This is the housing of a right-angle valve for ultra-high vacuum. It stays in the pipework while the moving insert is drawn out for service. Heights are along the main axis, from the side port's centre line.

- Side port: stub 17.95 mm outside, 16 mm bore, inner end 17 mm from the main axis.
- Seat end: 40 mm across, joins at -14.5 mm. Its locating step is 37.95 mm across and 0.5 mm high.
- Bonnet: 53 mm across, joins at +38 mm. Eight M6 screws on a 42 mm circle reach 6.4 mm past its face.
- Bonnet seal: metal C-ring for a 32 mm recess, 2 mm high when squeezed, under a loose rim 31.95 mm across and 4.5 mm high.
- A 25 mm bellows passes out through the top.
- Closing thrust of 3,450 N pulls seat end and bonnet apart.
- Leak below 1e-9 mbar l/s, bake at 450 °C.
- 500 a year, with one vacuum welder.

The housing must stay tight through a 450 °C bake, so it is 316L, which welds well. Turning body and flange in one piece leaves two seams for the welder: side port and seat end.

The chamber is 32 mm across, which leaves 3.5 mm round the bellows for gas. Its 4 mm wall thins to 2 mm at the seat end, so the weld goes right through and traps no gap. The thrust gives 3,450 N / 239 mm² = 14 MPa there. A recess 38 mm across and 0.5 mm deep locates the seat end.

The side stub stands in an 18 mm socket. The shoulder behind it is bored 16 mm like the stub, so the joint can be welded from inside.

At the top, the recess is 6.5 mm deep: 4.5 mm of rim and 2 mm of squeezed seal. The 27 mm neck below forms the seal's ledge and passes the bellows with 1 mm a side. The M6 threads are 8 mm deep, and their holes stop 2.5 mm short of the flange's underside.

The model, in build123d:

```python
"""Body. The wall thins to 2 at the seam, so that the weld goes right through and melts the locating step with it."""

from math import cos, radians, sin
from build123d import *

PORT_REACH = 38
SEAM_AT = -14.5
FLANGE_AT = 26
BONNET_AT = 38
EDGE = 0.3
PORT_BORE, PORT_D, PORT_L = 16, 18, 21
BODY_D = 40
FLANGE_D = 53
BONNET_SCREWS, BONNET_CIRCLE = 8, 42
CHAMBER_D, NECK_D, SEAL_RECESS_D, SEAL_T, BODY_THREAD = 32, 27, 32, 2, 8
SEAM_BORE, SEAM_STEP_D, SEAM_STEP = 36, 38, 0.5
CUP_RIM = 4.5
SEAL_RECESS = CUP_RIM + SEAL_T


def circle(diameter, count, start=0):
    """Evenly spaced places on a bolt circle."""
    turns = [radians(start + 360 * k / count) for k in range(count)]
    return [(diameter / 2 * cos(a), diameter / 2 * sin(a)) for a in turns]


BONNET_PLACES = circle(BONNET_CIRCLE, BONNET_SCREWS, 180 / BONNET_SCREWS)
CUT = Mode.SUBTRACT


def turn(*corners, mode=Mode.ADD):
    """Revolves an outline of (diameter, z) corners about Z."""
    with BuildSketch(Plane.XZ) as half:
        Polygon(*[(d / 2, z) for d, z in corners], align=None)
    revolve(half.sketch, Axis.Z, mode=mode)


def rounds(d, start, end, places=((0, 0),), plane=Plane.XY, mode=Mode.ADD, taper=0):
    """A round boss at each place, from start to end along the plane's normal."""
    with BuildSketch(plane.offset(start)) as circles:
        with Locations(*places):
            Circle(d / 2)
    extrude(circles.sketch, end - start, mode=mode, taper=taper)


def holes(d, start, end, places=((0, 0),), plane=Plane.XY):
    rounds(d, start, end, places, plane, CUT)


def tapped(d, pitch, depth, face, way, places=((0, 0),)):
    """Blind threads along Z, with the core hole one and a half pitches deeper."""
    holes(d, face, face + way * depth, places)
    holes(d - pitch, face, face + way * (depth + 1.5 * pitch), places)


def rims(piece, *corners):
    """The round edges about Z at these (diameter, z) corners."""
    return [e for e in piece.edges().filter_by(GeomType.CIRCLE) for d, z in corners
            if abs(2 * e.radius - d) < 0.11 and (e.arc_center - Vector(0, 0, z)).length < 0.01]


recess, step = BONNET_AT - SEAL_RECESS, SEAM_AT + SEAM_STEP
with BuildPart() as body:
    turn((SEAM_STEP_D, SEAM_AT), (BODY_D, SEAM_AT), (BODY_D, FLANGE_AT), (FLANGE_D, FLANGE_AT), (FLANGE_D, BONNET_AT),
         (SEAL_RECESS_D, BONNET_AT), (SEAL_RECESS_D, recess), (NECK_D, recess), (NECK_D, FLANGE_AT - 2), (CHAMBER_D, FLANGE_AT - 6),
         (CHAMBER_D, step + 4.5), (SEAM_BORE, step + 2.5), (SEAM_BORE, step), (SEAM_STEP_D, step))
    fillet(rims(body, (BODY_D, FLANGE_AT)), 1.5)
    chamfer(rims(body, (FLANGE_D, FLANGE_AT), (FLANGE_D, BONNET_AT), (SEAL_RECESS_D, BONNET_AT), (NECK_D, recess)), EDGE)
    chamfer(rims(body, (SEAM_STEP_D, SEAM_AT)), EDGE / 2)
    holes(PORT_BORE, 0, -BODY_D, plane=Plane.YZ)
    holes(PORT_D, PORT_L - PORT_REACH, -BODY_D, plane=Plane.YZ)
    tapped(6, 1, BODY_THREAD, BONNET_AT, -1, BONNET_PLACES)

result = body.part
```
